- Plain bearing for the pivots of a tilting head that carries glass; one at each end of a pivot tube.
- Tube: 194 mm long, 55 mm outside, seat 36 mm.
- Pin: hardened, 29.94 mm, greased through a bore into the room between the two bushes.
- The tube turns between two plates 200 mm apart; the bushes also locate it sideways.
- Up to 32 kN on each bush, over 130 degrees at 5 degrees a second.
- Dust and rain; replaceable in a dealer's workshop.
- 480 a year.

Heavy load, slow swinging and grit suit greased bronze better than rollers. I turn the bush from cored phosphor bronze bar, so less of it becomes chips.

A length of 28 mm on the 30 mm bore gives 32,000 / (30 x 28) = 38 MPa. A wall of 3 mm fills the space between pin and seat. The outside is 0.05 mm over the seat, so the bush presses in and stays; the bore is sized again afterwards, because pressing closes it.

The flange, 48 mm across and 2.8 mm thick, keeps steel off steel at the sides. Two of them bring the tube to 199.6 mm and leave 0.4 mm of play between the plates. No grease groove is needed: the chamber between the bushes feeds both.

The part in build123d (millimetres):

```python
"""Head bush."""

from build123d import *

PRESS = 0.05  # bronze bushes in their seats; their bores are sized again after pressing
FLANGE_T = 2.8  # thrust flange of every bush
HEAD_PIN_D = 30
HEAD_SEAT = 36


def way(frame, *vector):
    return [round(v, 5) for v in (frame * Pos(*vector)).position - frame.position]


def outline(*points):
    """A polygon through (u, v) or (u, v, corner radius)."""
    with BuildSketch() as sketch:
        Polygon(*[p[:2] for p in points], align=None)
        for u, v, r in (p for p in points if len(p) > 2):
            fillet(sketch.vertices().sort_by_distance((u, v, 0))[0], r)
    face = sketch.sketch.face()
    return face if face.normal_at().Z > 0 else -face


def turn(*profile, mode=Mode.ADD, place=Location()):
    """Revolves a half section of (r, z) about z."""
    face = place * (Plane.XZ * outline(*profile))
    revolve(face, Axis(place.position, way(place, 0, 0, 1)), mode=mode)


bore = HEAD_PIN_D
seat = HEAD_SEAT
length = 28

r, out, flange = bore / 2, (seat + PRESS) / 2, seat / 2 + 6
with BuildPart() as sleeve:
    turn((r, -length), (out - 0.5, -length), (out, 1 - length), (out, 0), (flange, 0), (flange, FLANGE_T), (r + 0.5, FLANGE_T), (r, FLANGE_T - 0.5))

result = sleeve.part
```
